Pivot between the handle and the turning head of a pipette; 3,000 a year. Heights are from the underside of the handle's chassis.
- Chassis: M14 × 1 female thread, 8.3 mm deep. A ring's web, 1.6 mm thick with a 14.2 mm bore, lies under it and must be clamped.
- A drive nut comes down to +7.8 and must be stopped there. Its 7.6 mm stem slides through the part, and is already in place when the part is fitted from below.
- Head: a socket 13.2 mm across with its floor at -12.2. The neck ends at -5.5, with a recess 16.8 mm across down to -6.5.
- An O-ring, 13 × 1.5 mm, lies in that recess. Squeezed to 1.2 mm, it holds the head's angle.
- A collar on the neck has its lip's underside at -3.6, with a 16.35 mm bore. Below the lip it is 18.9 mm wide inside.
- Loads: 80 N downward, and a tilting moment of 40 N × 49.5 mm = 1,980 N mm.

One bush does four jobs here: it clamps the ring, carries the head, squeezes the O-ring and stops the nut. I mould it in PA6, which is tough and wears well as a pivot.

The flange sets the friction. Between the collar's lip and the recess's floor there are 2.9 mm; the O-ring needs 1.2, so the flange is 1.7 mm thick. It is 18.4 mm across, to turn freely inside the collar.

Below it, a 13 mm pivot fills the socket and the O-ring's bore, and stops 0.4 mm above the floor. Above it, a 16 mm journal ends in the shoulder that clamps the web. The M14 thread then runs up to the nut's stop.

The bore is 7.84 mm at the top. From below it is a hexagon, 9.6 mm across flats at its mouth, so a hollow key can pass over the stem.

If the thread's root took the whole tilting moment, it would see 1,980 / 172 mm³ = 11.5 N/mm².

The part in FreeCAD (millimetres):

```python
"""Swivel bush, drawn upright; the underside of the chassis is at z = 105.2."""

import math

import FreeCAD as App
import Part
from FreeCAD import Vector

DRAFT = 0.6
SWIVEL_SEAL = (13, 1.5)
RING_Z = 103.6
NECK_THREAD = 20
BUSH_THREAD = 14
JOURNAL_D = 16
FLANGE_Z = 99.9
LIP_Z = 101.6
NECK_FLOOR = 93
PIVOT_D = SWIVEL_SEAL[0]
NUT_Z = 113
TUBE_D = 7.6


def turned(*profile):
    """The solid of revolution about z of a closed profile of (radius, z)."""
    points = [Vector(r, 0, z) for r, z in profile]
    face = Part.Face(Part.makePolygon(points + points[:1]))
    return face.revolve(Vector(0, 0, 0), Vector(0, 0, 1), 360)


def hexagon(flat, z):
    """A hexagonal wire at height z, with the radius to its flats and a corner on +x."""
    r = flat / math.cos(math.radians(30))
    points = [Vector(r * math.cos(math.radians(60 * i)), r * math.sin(math.radians(60 * i)), z) for i in range(6)]
    return Part.makePolygon(points + points[:1])


foot, pivot, journal, thread, bore = NECK_FLOOR + 0.4, PIVOT_D / 2, JOURNAL_D / 2, BUSH_THREAD / 2, TUBE_D / 2 + 0.12
bush = turned((bore + 0.2, foot), (pivot - 0.3, foot), (pivot, foot + 0.6), (pivot, FLANGE_Z), (NECK_THREAD / 2 - 0.8, FLANGE_Z), (NECK_THREAD / 2 - 0.8, LIP_Z),
              (journal, LIP_Z), (journal, RING_Z), (thread, RING_Z), (thread, NUT_Z), (bore, NUT_Z))
key = 4.8  # takes a hollow 9.5 mm key, which passes over the nut's stem
shrink = (LIP_Z - foot) * math.tan(math.radians(DRAFT))
socket = Part.makeLoft([hexagon(key, foot), hexagon(key - shrink, LIP_Z)], True, True)
bush = bush.cut(socket)

result = bush
Part.show(result)
```
